Under each pole of a circuit breaker a steel rocker lifts the push rod that closes the contacts. This bearing lets the rocker swing on a fixed shaft.

- Shaft: ground steel, 15.9 mm in diameter.
- Rocker: 12 mm thick, with a 20 mm bore. The bearing must stay fast in it.
- Two welded webs carry the shaft, one on each side of the rocker. They stand 48 mm apart, with a weldment's errors, and the rocker has to stay near the middle. Rocker and bearing are lifted in between them as one.
- Load: the rod presses with 2,400 N on an arm of 74 mm, and a link balances it on an arm of 62 on the other side. The pivot carries both, 5,260 N.
- Motion: 11° to and fro, 10,000 times, with greasing only.
- Quantity: 3,600 a year.

The rocker only swings through 11°, which never builds up an oil film, so I use a greased plain bush of phosphor bronze on the ground steel shaft. Even if only the 12 mm under the rocker carried, the pressure would be 5,260/(16 x 12) = 27 MPa, which bronze stands at this short, rare motion.

The bush is much longer than the rocker is thick: 45 mm. Its ends then keep the rocker in the middle without spacers, and the long bore keeps it square to the shaft. Between webs 48 mm apart that leaves 1.5 mm on each side for welding errors, so the pair can always be lifted in.

The outside is 20.05 mm for a press fit in the 20 mm bore. Each end tapers by 0.4 mm on the radius over 1 mm, to start it straight. The bore is 16 mm, 0.1 more than the shaft; pressing in takes up about half of that.

It is turned and reamed in one chucking, so that bore and outside run true to each other.

The model, in FreeCAD:

```python
"""Rocker bush."""

import FreeCAD as App
import Part
from FreeCAD import Vector

WEB_X = 24
PIVOT_D = 16
BUSH_D = 20
WEB_PLAY = 1.5  # beside the welded webs


def turn(*corners):
    """Revolves a closed outline through corners (radius, height) about the z axis."""
    points = [Vector(radius, 0, height) for radius, height in corners]
    face = Part.Face(Part.makePolygon(points + points[:1]))
    return face.revolve(Vector(0, 0, 0), Vector(0, 0, 1), 360)


bore, r, end = PIVOT_D / 2, BUSH_D / 2 + 0.025, WEB_X - WEB_PLAY

result = turn((bore, -end), (r - 0.4, -end), (r, 1 - end), (r, end - 1), (r - 0.4, end), (bore, end))
Part.show(result)
```
